- Leads fumes from a furnace chamber through the cool space behind it to the outside.
- Datum: the lining's rear face, measured rearward.
- In the soft fibre lining: a seat 27 mm across and 20 mm deep, with a 14 mm gas passage running on from it into the chamber.
- A 1 mm steel plate lies on the lining's rear face, with a 20.5 mm hole on the same axis. It goes on after the tube and should be all that holds it.
- The outer panel's rear face lies at 62 mm, with a 23 mm hole. The fumes must leave behind that face.
- Gas at up to 1,200 °C enters; fumes can be acid. No load but its own weight.
- Quantity: 1,500 a year.

Hot, acid fumes rule out a plain steel tube, so I use alumina, pressed isostatically and fired.

A head 26.8 mm across and 20 mm long fills the seat in the lining. The steel plate traps it there, since the tube behind is only 20 mm across and passes the 20.5 mm hole. It needs no thread, clamp or cement. Firing scatters sizes by about 1%, or 0.2 mm on the tube, which the plate's hole accepts; at the head the soft fibre gives.

The bore is 14 mm, level with the passage in the lining, and leaves a 3 mm wall. The tube runs 65 mm behind the lining, so it ends 3 mm outside the panel. Both outer end edges have a 0.5 mm chamfer against chipping.

The model, in CadQuery:

```python
"""Exhaust tube."""

import cadquery as cq

DEPTH = 330
CHAMBER = (160, 140, 100)
SEAL_Y = 68
LINING = 60
CHAMBER_END = SEAL_Y + CHAMBER[1]
BACK_Y = CHAMBER_END + LINING
SEAT_DEPTH = 20
EXHAUST_BORE = 14
EXHAUST_D = 20
EXHAUST_SEAT = 27
seat = EXHAUST_SEAT
nose = EXHAUST_D
length = DEPTH + 3 - BACK_Y
bore = EXHAUST_BORE

tube = (
    cq.Workplane("XY")
    .circle(seat / 2 - 0.1)
    .extrude(-SEAT_DEPTH)
    .faces(">Z")
    .workplane()
    .circle(nose / 2)
    .extrude(length)
    .faces("<Z or >Z")
    .edges()
    .chamfer(0.5)
    .faces(">Z")
    .workplane()
    .hole(bore)
)

result = tube
```
